An air drive for valves has a steel pinion that stands in an aluminium cylinder body. Its lower end needs a bearing that keeps the two metals apart.

- Bore in the body: 35 mm, anodised.
- Pinion: nickel-plated hub of 34.5 mm, with a groove 7 mm wide and 32 mm across at its root. The hub is one piece, so the bearing has to get over it into the groove.
- The pinion, with its bearing on, is pushed into the bore from below.
- Side load: 7.7 kN on the pinion when the drive stands on its stop at 10 bar. A second bearing, about as far from the racks, takes half, so 3.9 kN comes here.
- Motion: about a quarter turn, 400,000 times, with grease from assembly only.
- Surroundings up to 60 °C, and some heat from the valve below.
- Quantity: 5,000 a year.

Acetal slides well on both metals with little grease, and a thin ring of even wall moulds quickly and without sink marks.

The ring has to pass a 34.5 mm hub and then sit on a 32 mm root. It is therefore split, and springs open over the hub. The 2.5 mm gap also leaves room for growth with heat: 105 mm round x 0.00011 x 40 K = 0.5 mm.

The wall is 1.4 mm in 1.5 mm of room, so the outside is 34.8 mm. If the pinion is pushed aside it moves 0.1 mm before the ring carries. The hub still has 0.15 mm to the aluminium.

The ring is 6.8 mm wide and nearly fills its groove, because the load needs the area: 3,900 / (34.8 x 6.8) = 16 MPa at 10 bar. That comes when the pinion has reached its stop and hardly turns.

The model, in FreeCAD:

```python
"""Lower bearing ring. A split bearing ring that runs in this bore."""

import FreeCAD as App
import Part
from FreeCAD import Vector

PLAY = 0.1
LOWER_D = 35
BAND_T = 1.5
BAND_GAP = 2.5
LOWER_BAND_W = 7


def ring(bore, outside, height, z=0):
    base = Vector(0, 0, z)
    return Part.makeCylinder(outside / 2, height, base).cut(
        Part.makeCylinder(bore / 2, height, base)
    )


bore = LOWER_D
width = LOWER_BAND_W

band = ring(bore - 2 * BAND_T, bore - 2 * PLAY, width - 2 * PLAY, PLAY - width / 2)
gap = Part.makeBox(
    bore / 2, BAND_GAP, width, Vector(-bore * 3 / 4, -BAND_GAP / 2, -width / 2)
)

result = band.cut(gap)
Part.show(result)
```
